A feedwater preheater, a drum with its pipes, sits on top of a model locomotive's boiler, where fingers will catch it. Heights are from the boiler's crown; x runs rearward.

- The boiler is 10.4 mm in diameter with a 0.9 mm wall. It has two 0.9 mm holes at x = -4.5 and 2.1, each with a flat toward the rear.
- Inside the boiler there is 0.6 mm of height under the wall for whatever holds the part.
- A dome begins at x = -8.95 and a whistle at x = 4.8.
- Two feed pipes must come down to a valve at x = -8.5 and -7.6, 0.35 mm high. Drains leave to both sides at x = -3.5 and 2.9.
- Black, and firmly fixed for good. We build 10,000 a year.

Thin pipes that get handled should bend rather than snap, so the part is nylon, moulded in black and left unpainted. Nylon is hard to cement, but it melts well: the two pegs pass through the boiler wall and are formed into heads 1.4 mm across and 0.3 mm high, inside the 0.6 mm available. Each peg is 0.82 mm with a flat that matches its hole.

The drum is 2.8 mm in diameter and 11.2 mm long, and ends 0.2 mm ahead of the whistle's foot. Its axis lies 2.05 mm up, so daylight shows between drum and boiler, with 1.1 mm feet over the pegs.

The feed pipes are 0.6 mm thick, stout enough to fill. They leave the drum's front end at two heights and turn down to the valve. The drains are upright webs 0.6 mm thick under the drum, which the mould can open sideways.

The part in CadQuery (millimetres):

```python
"""Preheater. Origin: on the boiler's crown, over the driving axle."""

import cadquery as cq

GAP = 0.05  # between pieces that lie side by side
WALL = 0.9
FITTING_PEG = 0.9
PEG_HEAD = (1.4, 0.3)
PREHEATER_FEET = (-4.5, 2.1)
FEED_X, DRAIN_X = (-8.5, -7.6), (-3.5, 2.9)


def upright(x, z, d):
    """An upright round rod between two heights."""
    return cq.Workplane("XY", origin=(x, 0, z[0])).circle(d / 2).extrude(z[1] - z[0])


def flatted(x, z, d):
    """An upright pin with a flat toward the rear."""
    flat = cq.Workplane("XY", origin=(x + 0.85 * d, 0, z[0])).rect(d, d).extrude(z[1] - z[0])
    return upright(x, z, d).cut(flat)


def pipe(start, end, d, bend=0.6):
    """A round pipe that runs level from its start, then bends down to its end."""
    (x0, z0), (x1, z1) = start, end
    path = (
        cq.Workplane("XZ")
        .moveTo(x0, z0)
        .lineTo(x1 + bend, z0)
        .tangentArcPoint((x1, z0 - bend), relative=False)
        .lineTo(x1, z1)
    )
    return cq.Workplane("YZ", origin=(x0, 0, z0)).circle(d / 2).sweep(path)


def fitting_peg(x=0, length=WALL):
    """Its flat sets the fitting straight."""
    return flatted(x, (-length, 0.1), FITTING_PEG - 0.08)


def staked_peg(staked, x=0):
    """The part is of tough black nylon, unpainted; its pegs are melted over inside the boiler."""
    grip, (head_d, head_h) = WALL + GAP, PEG_HEAD
    if staked:
        return fitting_peg(x, grip).union(upright(x, (-grip - head_h, -grip), head_d))
    return fitting_peg(x, grip + 1.1 * head_h * (head_d / (FITTING_PEG - 0.08)) ** 2)


staked = True

bands = [p for x in (-5.5, -0.5, 3.4) for p in ((x - 0.2, 1.4), (x - 0.12, 1.52), (x + 0.12, 1.52), (x + 0.2, 1.4))]
drum = (
    cq.Workplane("XZ", origin=(0, 0, 2.05))
    .polyline([(-6.6, 0), (-6.5, 1.4), *bands, (4.4, 1.4), (4.6, 0)])
    .close()
    .revolve(360, (0, 0), (1, 0))
)
for x, r in ((-6.5, 0.3), (4.4, 0.5)):
    drum = drum.edges(cq.selectors.NearestToPointSelector((x, 0, 2.05))).fillet(r)

for x in PREHEATER_FEET:
    drum = drum.union(upright(x, (0, 1), 1.1)).union(staked_peg(staked, x))
for x, z in zip(FEED_X, (2.8, 1.1)):
    drum = drum.union(pipe((-6.2, z), (x, 0.37), 0.6))  # stout enough to fill

drains = (
    cq.Workplane("XY", origin=(0, 0, 0.02))
    .pushPoints([(x, 0) for x in DRAIN_X])
    .slot2D(3.4, 0.6, 90)
    .extrude(2.3)
)
drum = drum.union(drains).union(upright(-0.5, (3, 3.9), 0.45))

result = drum
```
